Two of these members, one a side, join the feet of an underwater vehicle's legs and carry its runners; 12 are needed a year. Measured aft from the fore leg's centre line, the aft leg's centre meets the top face at 1,023 mm. Both legs are aluminium box tubes 80 mm square; seen from the side the fore one is upright and the aft one rakes back by 32°. A plastic runner 90 mm wide is screwed on from below with M6 at 28, 328, 628 and 898 mm. The loaded vehicle, 740 kg, may stand on a ridge midway between the legs, so each member takes 3.6 kN there. It works in seawater to 500 m, and the legs drain into it.

Seawater at 500 m would crush a sealed tube, so this one floods. It is 80 × 80 × 4 mm box in 6061-T6, sawn from stock, as wide as the legs that are welded to it.

On a ridge at mid-span it sees 3,630 × 1,023 / 4 = 0.93 kN m, or 32 MPa, against 240.

The fore end is square and the aft end is cut at 32°, in line with the raked leg. Both run 6 to 8 mm past the legs, which leaves a ledge for the weld. The ends stay open, a 44 mm hole in the top lets air out, and an 8 mm hole under each leg drains it.

A 4 mm wall holds too little M6 thread, so the underside has four countersunk 9 mm holes for rivet nuts.

The model, in FreeCAD:

```python
"""Skid tube.

The solid's z axis runs aft from the middle of the fore end, 46 mm ahead of the fore leg's centre line, and its x axis points down.
Places such as FOOT_X are in the vehicle's axes: x aft, z up from the runners' undersides, with the fore leg's centre line at x = -478.
"""

import FreeCAD as App
import Part
from FreeCAD import Vector
from math import radians, tan

FORE, AFT = -1, 1
ENDS = (FORE, AFT)
X, Y, Z = Vector(1, 0, 0), Vector(0, 1, 0), Vector(0, 0, 1)
RIVET_NUT_D = 9
RIVET_NUT_HEAD = 11.5
TUBE_R, VENT_D = 3, 8
LEG = 80
LEG_WALL = 4
FOOT_X = {FORE: -478, AFT: 545}
RAKE = {FORE: 0, AFT: 32}
SKID_ENDS = (-524, 575)
FLOOD_X = -345
FLOOD_D = 44
RUNNER_SCREWS = (-450, -150, 150, 420)


def drill(start, along, d, depth, sink=0):
    """A hole that starts at a point of a face."""
    r = d / 2
    top = sink / 2 - r if sink else -2
    hole = Part.makeCylinder(r, depth + 1 - top, start + along * top, along)
    if sink:
        hole = hole.fuse(Part.makeCone(sink / 2 + 2, r, top + 2, start - along * 2, along))
    return hole


def tube(w, h, wall, length, rake):
    """A length of box tube along z, cut square at its start and raked at its end."""
    outer = Part.makeBox(w, h, length + w, Vector(-w / 2, -h / 2, 0))
    corners = [e for e in outer.Edges if e.BoundBox.ZLength > length]
    outer = outer.makeFillet(TUBE_R, corners)
    inner = Part.makeBox(w - 2 * wall, h - 2 * wall, length + 3 * w, Vector(wall - w / 2, wall - h / 2, -w))

    rise = w * tan(radians(rake))
    waste = Part.Face(Part.makePolygon([
        Vector(-w, -h, length + rise),
        Vector(w, -h, length - rise),
        Vector(w, -h, length + 2 * w),
        Vector(-w, -h, length + 2 * w),
        Vector(-w, -h, length + rise),
    ])).extrude(Y * (2 * h))
    return outer.cut(inner).cut(waste)


SKID_HOLES = [drill(Vector(LEG / 2, 0, x - SKID_ENDS[0]), -X, RIVET_NUT_D, LEG_WALL, sink=RIVET_NUT_HEAD) for x in RUNNER_SCREWS]
SKID_HOLES += [drill(Vector(-LEG / 2, 0, FOOT_X[e] - SKID_ENDS[0]), X, VENT_D, LEG_WALL) for e in ENDS]  # the legs drain into the skid tubes

part = tube(LEG, LEG, LEG_WALL, SKID_ENDS[1] - SKID_ENDS[0], RAKE[AFT])
for hole in SKID_HOLES:
    part = part.cut(hole)
part = part.cut(Part.makeCylinder(FLOOD_D / 2, LEG, Vector(0, 0, FLOOD_X - SKID_ENDS[0]), -X))

result = part.removeSplitter()
Part.show(result)
```
